Loose fibre in the upper of two stacked splice cassettes needs a cover that comes off by hand. The cassette is 156 mm long; it is 92 wide up to 46 mm from its centre, then narrows to 82 at 53 mm. From that centre and the cassette's rim: an M5 stud passes through the middle, and a thumb nut with a 10 mm collar clamps the stack. Pegs of 2.4 mm stand 1.2 high, 73 mm to each side. The end walls' inner faces lie 76.6 mm out, and each has two 2.4 mm holes, 4.5 below the rim and 5.5 to either side of the centreline. With the nut off, the cover must still stay put while the drawer is handled. 4,000 a year, in dry rooms.

A flat ABS plate, 1.2 mm thick, follows the cassette's outline and ends flush with its pegs, which sit in 3 mm holes and stop it turning. A 5.5 mm hole clears the stud.

To hold without the nut, a tongue hangs down inside each end wall, 4 mm wide, 1 thick and 6 long, with a pip 0.4 mm high that clicks into a wall hole. The two tongues stand on opposite sides of the centreline, so the lid fits either way round.

Pips that face sideways would normally need slides in the mould. Instead the plate has a 2.6 mm notch over each pip, and steel reaches down through it to form the pip's upper side. That keeps the tool to two plates, with a wide gate in the long edge.

The model, in CadQuery:

```python
"""Cassette lid."""

import cadquery as cq

STUD_HOLE = 5.5
CAS_L = 156
CAS_W = 92
CAS_H = 9.5
CAS_WALL = 1.4
CAS_END_W = 82
CAS_BULGE = (46, 53)
CAS_HOLE_Z = 5
CAS_HOLES_Y = (-5.5, 5.5)
PEG_X = 73
PEG_HOLE = 3
LID_T = 1.2
TONGUE_W, TONGUE_T, TONGUE_L, TONGUE_PIP, TONGUE_NOTCH = 4, 1, 6, (2.2, 1, 0.4), 2.6  # the lid clicks into the end walls' holes


def cassette_outline():
    quarter = [(CAS_L / 2, CAS_END_W / 2), (CAS_BULGE[1], CAS_END_W / 2), (CAS_BULGE[0], CAS_W / 2)]
    back = quarter + [(-x, y) for x, y in reversed(quarter)]
    return back + [(-x, -y) for x, y in back]


foot, tip, high = TONGUE_PIP
lid = (
    cq.Workplane("XY")
    .polyline(cassette_outline())
    .close()
    .circle(STUD_HOLE / 2)
    .pushPoints([(-PEG_X, 0), (PEG_X, 0)])
    .circle(PEG_HOLE / 2)
    .extrude(LID_T)
)

# Tongues, and a notch over each pip for the mould's steel
wall_x = CAS_L / 2 - CAS_WALL
tongue = cq.Workplane("XY", origin=(wall_x, CAS_HOLES_Y[1], -TONGUE_L)).box(
    TONGUE_T, TONGUE_W, TONGUE_L, centered=(False, True, False)
).translate((-TONGUE_T, 0, 0))
pip = cq.Solid.makeCone(
    foot / 2,
    tip / 2,
    high,
    pnt=cq.Vector(wall_x, CAS_HOLES_Y[1], CAS_HOLE_Z - CAS_H),
    dir=cq.Vector(1, 0, 0),
)
tongue = tongue.union(cq.Workplane(obj=pip))
notch = cq.Workplane("XY", origin=(wall_x, CAS_HOLES_Y[1], 0)).box(
    CAS_WALL, TONGUE_NOTCH, LID_T, centered=(False, True, False)
)
for turn in (0, 180):
    lid = lid.union(tongue.rotate((0, 0, 0), (0, 0, 1), turn))
    lid = lid.cut(notch.rotate((0, 0, 0), (0, 0, 1), turn))

result = lid
```
